- Core of a sensor that detects a 30 mA difference between two conductors passing once through it, at 50 Hz.
- Datum: floor and axis of the ring-shaped plastic trough that holds it. The trough is 10.6 mm inside, 15.6 mm outside and 5 mm deep.
- A secondary of 1,000 turns of 0.08 mm enamelled wire is wound round the core and lies in the same trough. It needs 0.45 mm on every side.
- The secondary feeds a 270 ohm burden.
- The winding must not be cut by the core's edges.
- Temperature -25 °C to well above the +40 °C room, beside conductors carrying 63 A.
- One per breaker, 300,000 a year.

The signal is tiny. One turn at 30 mA round a mean diameter of 13 mm gives a field of only 0.73 A/m. The burden then needs about 8 mV, or some 6.5 mT in the ribbon, which fills about 80% of the core's section. A permeability of about 7,000 would use up the whole signal just to magnetise the core, so it must be several times that. Nanocrystalline ribbon offers it; ordinary transformer steel does not at so weak a field.

The ring is wound from 0.02 mm ribbon, which follows the flux and leaves no gap, and is bonded with resin.

Its size is what the trough leaves after the winding and a coat: 11.8 mm inside, 14.4 mm outside and 3.85 mm high, a section of 5 mm², about 4 mm² of it metal. The ribbon's edges are sharp, so 0.1 mm of epoxy covers the core before it is wound.

The part in build123d (millimetres):

```python
"""Toroid core. Its epoxy coat parts the ribbon's edges from the winding.

z = 0 is the underside of the trough, 0.7 mm below its floor.
"""

from build123d import *

TOROID_HOLE = 9.2
TOROID_D = 17
TOROID_W = 5.7
CASE_T = 0.7
WINDING_T = 0.45
CORE_COAT = 0.1


def outline(*corners, mode=Mode.ADD):
    """A polygon; a third number rounds that corner."""
    face = Face(Wire.make_polygon([c[:2] for c in corners]))
    for x, z, r in (c for c in corners if len(c) > 2):
        face = face.fillet_2d(r, [face.vertices().sort_by_distance((x, z, 0))[0]])
    add(face if face.normal_at().Z > 0 else -face, mode=mode)


def ring(inset):
    """Section of what lies in the toroid's case, inset from its walls."""
    r0, r1, z0, z1 = TOROID_HOLE / 2 + CASE_T + inset, TOROID_D / 2 - CASE_T - inset, CASE_T + inset - 0.05, TOROID_W - inset
    return [(r0, z0), (r1, z0), (r1, z1), (r0, z1)]


profile = ring(WINDING_T + 0.05 + CORE_COAT)

with BuildPart() as part:
    with BuildSketch(Plane.XZ):
        outline(*profile)
    revolve(axis=Axis.Z)

result = part.part
```
